A motor shaft ends in a socket, into which the 21.04 mm shank of a pinion is pressed. The socket's bore is 21 mm, and a key slot 5 mm wide is open at the shaft's end and runs back 13.5 mm, which lets the socket spread. The part must hold it closed. Its seat on the shaft is 31.04 mm in diameter and reaches 15 mm back from the end, to a step of 33 mm. The teeth take 5.7 kN sideways, 10 mm ahead of the shaft's end, in gear oil. A new lip seal for a 38 mm shaft must pass over the part without damage. 4,000 a year.

A closed ring shrunk over the seat does the job. At 15 mm long it covers the whole slot with 1.5 mm to spare.

The bore is 31.00 mm, 0.04 under the seat. If the ring took all of that stretch, its hoop stress would be 0.04 / 31 × 210,000 = 270 MPa, and the pinion's press adds to it. Mild steel would yield, so it is 16MnCr5. It is turned from tube, case-hardened, and then ground inside and out, which holds so small a fit.

The outside is limited by the seal. At 37 mm it stays 0.5 mm per side under the 38 mm shaft that the lips are made for, and leaves a 3 mm wall. The front edge is rounded to 1.2 mm, so that the lips ride up without being cut. The bore has 0.5 mm chamfers to start it on the shaft.

CAD program (OpenSCAD, mm):

```openscad
// Collar. Shrunk over the shaft's end, it keeps the socket tight on the pinion's shank.
//
// Origin in the rear face, which meets the shaft's step of 33; z points forward, and the shaft's end lies at z = 15.

$fn = 96;

LEAD_IN = 0.5;
COLLAR_D = 37;
COLLAR_L = 15;
COLLAR_EDGE = 1.2;
COLLAR_BORE = 31;

// The section to revolve: three edges chamfered, the front outer one rounded.
module half_section() {
    bore_r = COLLAR_BORE / 2;
    outside_r = COLLAR_D / 2;

    polygon(concat(
        [
            [bore_r + LEAD_IN, 0],
            [outside_r - LEAD_IN, 0],
            [outside_r, LEAD_IN]
        ],
        [
            for (i = [0:16])
                let (a = 90 * i / 16)
                [
                    outside_r - COLLAR_EDGE + COLLAR_EDGE * cos(a),
                    COLLAR_L - COLLAR_EDGE + COLLAR_EDGE * sin(a)
                ]
        ],
        [
            [bore_r + LEAD_IN, COLLAR_L],
            [bore_r, COLLAR_L - LEAD_IN],
            [bore_r, LEAD_IN]
        ]
    ));
}

module collar() {
    rotate_extrude()
        half_section();
}

collar();
```
